Spray must not get under the flat lid of a junction box on a robot arm. This part seals the joint.

- Lid: 104 × 148 mm, flat sheet, with four M3 screws at ±42 mm across, 47 below and 51 above its middle.
- Box: lips 16 mm wide down both sides. At top and bottom there is only the edge of 1.5 mm sheet, with its outside 73 mm from the lid's middle.
- The box is folded and welded, so its mouth may be 0.5 mm out of flat.
- The screws stand up to 98 mm apart, and the lid is thin: it must close under light pressure.
- Oil mist, opened at each service.
- The lips' 72 mm opening stays free.
- 300 a year.

A thin lid with screws 98 mm apart would bow over solid rubber and leak between them. Closed-cell foam seals at a much lower pressure and lets no water through its own body. It must be nitrile (NBR) foam, because oil mist swells and softens the common EPDM kind. It is 3 mm thick and meant to be squeezed to 2, so it still has half its squeeze where the mouth is 0.5 mm low.

The outline follows the lid, 104 × 148 mm. The sides are 16 mm wide, like the lips, and take the four 3.4 mm screw holes. Top and bottom strips are 8 mm wide: the sheet's edge bears 1 to 2.5 mm in from the outside, and the rest keeps the strip from slipping off that edge.

One frame has no joints to leak. A steel-rule die cuts it in one stroke and costs little enough for 300 a year.

The part in OpenSCAD (millimetres):

```openscad
// Lid gasket. It lies on the side walls' lips and on the edges of floor and roof.

$fn = 96;

CLEAR = 3.4;  // clearance hole for an M3 screw
FOAM_T = 3;
EBOX_W = 104;
EBOX_H = 146;
EBOX_LIP = 16;
LID_SCREW_IN = 10;
LID_SCREW_Z = [26, 124];
// a gasket runs this far past a wall's edge that bears on it; its width at the box's floor and roof
GASKET_LAP = 1;
LID_GASKET_RIM = 8;

eps = 0.01;

// A rectangle with all corners rounded.
module outline(size, radius) {
    offset(r = radius) offset(delta = -radius) square(size, center = true);
}

LID_HOLES = [for (z = LID_SCREW_Z, side = [-1, 1])
    [side * (EBOX_W / 2 - LID_SCREW_IN), z - EBOX_H / 2]];
LID_H = EBOX_H + 2 * GASKET_LAP;
// outside of lid and gasket, and the gasket's inside
LID_RIMS = [
    [EBOX_W, LID_H],
    [EBOX_W - 2 * EBOX_LIP, LID_H - 2 * LID_GASKET_RIM]
];

difference() {
    linear_extrude(FOAM_T) outline(LID_RIMS[0], GASKET_LAP);

    translate([0, 0, -eps])
        linear_extrude(FOAM_T + 2 * eps) outline(LID_RIMS[1], GASKET_LAP);

    for (at = LID_HOLES)
        translate([at[0], at[1], -eps])
            cylinder(d = CLEAR, h = FOAM_T + 2 * eps);
}
```
